We need the floor of a quadcopter's electronics bay, 3,000 a year. Take the middle of the craft as datum, x forward, y left.

It hangs on eight M3 bolts at (±43.5, ±31.2) and (±56, ±25.3), with 5 mm round spacers on its upper face and lock nuts below. On top it carries four speed controllers, each 25 x 20 mm, centred at (±25.5, ±14), and a power board 18 x 36 mm in the middle. The controllers shed their heat downward and need moving air.

Two battery leads, 3.4 mm each and side by side on the centre line, run aft over the floor. Pilots will tug at them, and the pull must not reach the solder joints; x = -41 is free for holding them. They start to climb at about x = -64 and must not rub on an edge there. On the ground, the underside stands 15 mm up.

The bolts and the boards fix most of the outline. I rout it from 2 mm phenolic laminate, about 125 mm long and 77 mm wide over the bolts, narrowing to 56 mm between them, where the controllers reach only y = ±24.

The ends are cut back to x = ±56.5 over the middle 30 mm, so the battery leads are well clear of the edge before they climb. Two slots, 5 x 1.8 mm, stand 7 mm apart face to face at x = -41. A cable tie through them closes round the two leads, 6.8 mm together, and takes the tug.

Windows of 7 x 20 mm at x = ±49 let air in beyond the ends of the controllers. This laminate conducts heat poorly, so that air matters. Bolt holes are 3.2 mm. There are also two small slots and four more holes.

CAD program (CadQuery, mm):

```python
"""Lower plate."""

import cadquery as cq

PLATE_T = 2
M3_CLEAR = 3.2
INSIDE_R = 1.5
CORNERS = [(1, 1), (1, -1), (-1, -1), (-1, 1)]
HALF_W = 28
ROOT_TIP = (41, 38.5)
ROOT_START_X = 27.5
EAR_X, EAR_Y = 20, 36.5
BOLTS = [(43.5, 31.2), (56, 25.3)]
TUBE_X = 24
TUBE_Y = 33
LOWER_END = [(62.5, 28.5), (56.5, 15)]  # outer corner, start of the straight end
LOWER_HOLE, LOWER_SLOT = (-22, 21), (0, 21, 10, 3.5)
LOWER_VENT = (49, 7, 20)  # centre, length, width
RELIEF_X, RELIEF_W, RELIEF_SLOT = -41, 7, (5, 1.8)  # the battery leads are tied down here


def both(points):
    """The points and their mirror images across the centre line."""
    return [(x, side * y) for x, y in points for side in (1, -1)]


def closed(half):
    """An outline from its left half."""
    return half + [(x, -y, *r) for x, y, *r in reversed(half) if y]


def rounded(corners, radius):
    """A polygon whose corners are (x, y) or (x, y, radius)."""
    points = [c[:2] for c in corners]
    sketch = cq.Sketch().polygon(points + points[:1])
    for x, y, *own in corners:
        corner = cq.selectors.NearestToPointSelector((x, y, 0))
        sketch = sketch.reset().vertices(corner).fillet(own[0] if own else radius)
    return sketch.reset()


BOLT_PLACES = [(sx * x, sy * y) for sx, sy in CORNERS for x, y in BOLTS]

tip_x, tip_y = ROOT_TIP
half = [*LOWER_END[::-1], (tip_x, tip_y, 4), (EAR_X, EAR_Y, 3), (EAR_X, HALF_W, INSIDE_R), (-ROOT_START_X - 7, HALF_W, 15),
        (-tip_x - 1, tip_y), *[(-x, y) for x, y in LOWER_END]]

# cooling windows
windows = (
    cq.Workplane("XY")
    .pushPoints([(-LOWER_VENT[0], 0), (LOWER_VENT[0], 0)])
    .rect(*LOWER_VENT[1:])
    .extrude(PLATE_T)
    .edges("|Z")
    .fillet(2)
)

plate = (
    cq.Workplane("XY")
    .placeSketch(rounded(closed(half), INSIDE_R))
    .extrude(PLATE_T)
    .cut(windows)
)
plate = (
    plate.pushPoints(both([LOWER_SLOT[:2]]))
    .slot2D(*LOWER_SLOT[2:])
    .cutBlind(PLATE_T)
)
plate = (
    plate.pushPoints(both([(RELIEF_X, (RELIEF_W + RELIEF_SLOT[1]) / 2)]))
    .slot2D(*RELIEF_SLOT)
    .cutBlind(PLATE_T)
)
plate = (
    plate.pushPoints(BOLT_PLACES + both([(TUBE_X, TUBE_Y), LOWER_HOLE]))
    .circle(M3_CLEAR / 2)
    .cutBlind(PLATE_T)
)

result = plate
```
